- Connects a turbomolecular pump to the vacuum chamber above it and holds the inlet's protective screen.
- Depths are measured down from the sealing face.
- Chamber side: ISO-K100, 130 mm outside, 12 mm thick, 102.2 mm recess for the centring ring. Claws hook 2 mm into the back, within 3.5 mm of the neck.
- Alternative bolted collar: rests on a 3 mm wire ring round the rim, centred 5 mm down.
- Pump side: 304L envelope neck, 118 mm outside, 99 mm bore, its end 8.5 mm down. The joint must be vacuum-tight.
- Screen: 101.8 mm across, 0.8 mm thick, underside 7 mm down. A snap ring of flat wire, 1.5 mm high and 103.8 mm outside, lies on it.
- Seized rotor: 0.0006 kg·m² × 5,340 rad/s, stopped in an assumed 10 ms, twists the joint with about 320 N·m.
- Down to 1 × 10⁻⁸ mbar, baked at 80 °C, no paint or zinc plating.
- Yearly need: 600.

304L matches the neck, welds without filler trouble and seals bare, so the flange is turned from it and TIG welded on.

A 118.06 mm socket centres the neck, which butts against a shoulder. The weld runs inside, at the 99 mm bore, so the crevice behind it opens to air and cannot leak trapped gas into the vacuum. If the weld is 1.5 mm deep, a seized rotor shears it at 320,000 / (2π × 49.5² × 1.5) = 14 MPa.

Welding heat distorts the ring, so the sealing face, screen ledge and snap groove are finished afterwards.

- **Ledge:** 99 mm bore, which supports the screen's edge over 1.4 mm all round.
- **Snap groove:** 0.8 mm deep and 1.7 mm high, giving the 1.5 mm wire 0.2 mm of play. It starts level with the screen's top.
- **Claw groove:** 2 mm deep in the back. The neck forms its inner wall and a lip from 125 to 130 mm its outer one.
- **Rim groove:** half-round, for the collar's wire ring.

CAD program (build123d, mm):

```python
"""Inlet flange. z = 0 is its back, toward the pump; the sealing face is at z = 12 and faces up."""

from build123d import *

NECK_D = 118
EDGE = 0.4
SLIP = 0.06
LOOSE = 0.2
INLET_D, INLET_H, INLET_RECESS, CLAW_D, CLAW_H, RIM_GROOVE_D, RIM_GROOVE_Z = 130, 12, 102.2, 125, 2, 3, 7
INLET_BORE = 99
WELD_SEAT = 3.5
LEDGE_Z = 5
SCREEN_T = 0.8
SNAP_T = 1.5
SNAP_D = 103.8
CUT = Mode.SUBTRACT


def wall(inner, outer, low, high, mode=Mode.ADD):
    """A rectangle of a half section, between two diameters and two heights."""
    with Locations(((inner + outer) / 4, (low + high) / 2)):
        Rectangle((outer - inner) / 2, high - low, mode=mode)


def break_corners(half, size=EDGE):
    """Chamfers the outside corners of a half section, but not those of its lead-ins."""
    face = half.face()
    quadrants = lambda v: sum(face.is_inside((v.X + x, v.Y + y)) for x in (-0.02, 0.02) for y in (-0.02, 0.02))
    sloped = [v for e in half.edges() if 0.1 < abs((e % 0).X) < 0.6 for v in e.vertices()]
    chamfer([v for v in half.vertices() if v.X > size and quadrants(v) == 1 and v not in sloped], size)


snap = LEDGE_Z + SCREEN_T
with BuildPart() as flange:
    with BuildSketch(Plane.XZ) as half:
        wall(INLET_RECESS, INLET_D, 0, INLET_H)
        wall(0, CLAW_D, 0, CLAW_H, CUT)
        break_corners(half)
        wall(0, NECK_D + SLIP, 0, WELD_SEAT, CUT)
        wall(INLET_BORE, INLET_RECESS, WELD_SEAT, LEDGE_Z)  # the screen's ledge, bored after welding
        wall(0, SNAP_D, snap, snap + SNAP_T + LOOSE, CUT)
        with Locations((INLET_D / 2, RIM_GROOVE_Z)):  # for the retaining ring of a bolted collar
            Circle(RIM_GROOVE_D / 2, mode=CUT)
    revolve(axis=Axis.Z)

result = flange.part
```
